Round booms are clamped between two flat hub plates of a quadrotor. This part fills the space between boom and plate; one sits above each boom and one below. Thirty-two are needed a year.

Datum: hub centre, on the boom's axis.
- Boom: 16 mm tube with a 0.8 mm wall, starting 46 mm out. A nylon core inside it at each bolt keeps the clamping from crushing it.
- Plate: flat face 11 mm from the boom's axis, 28 mm wide there, rounded off at 108 mm out.
- Two M3 bolts pass through plates and boom, 56 and 92 mm out.
- A spacer and a board's corner reach 44 mm out.
- A rotor 310 mm out lifts with up to 17.5 N.
- Clamping must grip the boom, and both places should take the same part.

The boom is round and the plate flat, so the part is a block with a trough of 8 mm radius. With 32 to make and no mould, I print them in PA12 powder, all in one batch.

The block is 60 mm long and runs from 48 to 108 mm out. That clears the board's corner and uses all the plate's length. It is 14 mm wide and 6 mm deep, with 3 mm of nylon over the crown of the boom. Upper and lower saddles stay 10 mm apart, so the bolts squeeze the boom and not one saddle against the other.

Taking moments about the inner bolt, the rotor loads the outer end with 17.5 x 254 / 36 = 123 N. Spread over half the saddle, that is about 0.3 MPa, so the nylon hardly gives.

The bolt holes are 3.4 mm. The shape is the same turned over, so one part serves above and below.

CAD program (build123d, mm):

```python
"""Boom saddle."""

from functools import cache
from build123d import *

M3_CLEAR = 3.4
BOOM_D = 16
BOOM_END = 350
ROOT_BOLTS = (56, 92)
SADDLE_L, SADDLE_W, SADDLE_R, HUB_HALF = 60, 14, 78, 11


@cache
def make_boom_saddle():
    with BuildPart() as saddle:
        with BuildSketch(Plane.XY.offset(HUB_HALF)):
            with Locations((SADDLE_R, 0)):
                RectangleRounded(SADDLE_L, SADDLE_W, 3)
        extrude(amount=-6)
        Cylinder(BOOM_D / 2, 2 * BOOM_END, rotation=(0, 90, 0), mode=Mode.SUBTRACT)
        with Locations(*[(r, 0) for r in ROOT_BOLTS]):
            Hole(M3_CLEAR / 2)
    return saddle.part


result = make_boom_saddle()
```
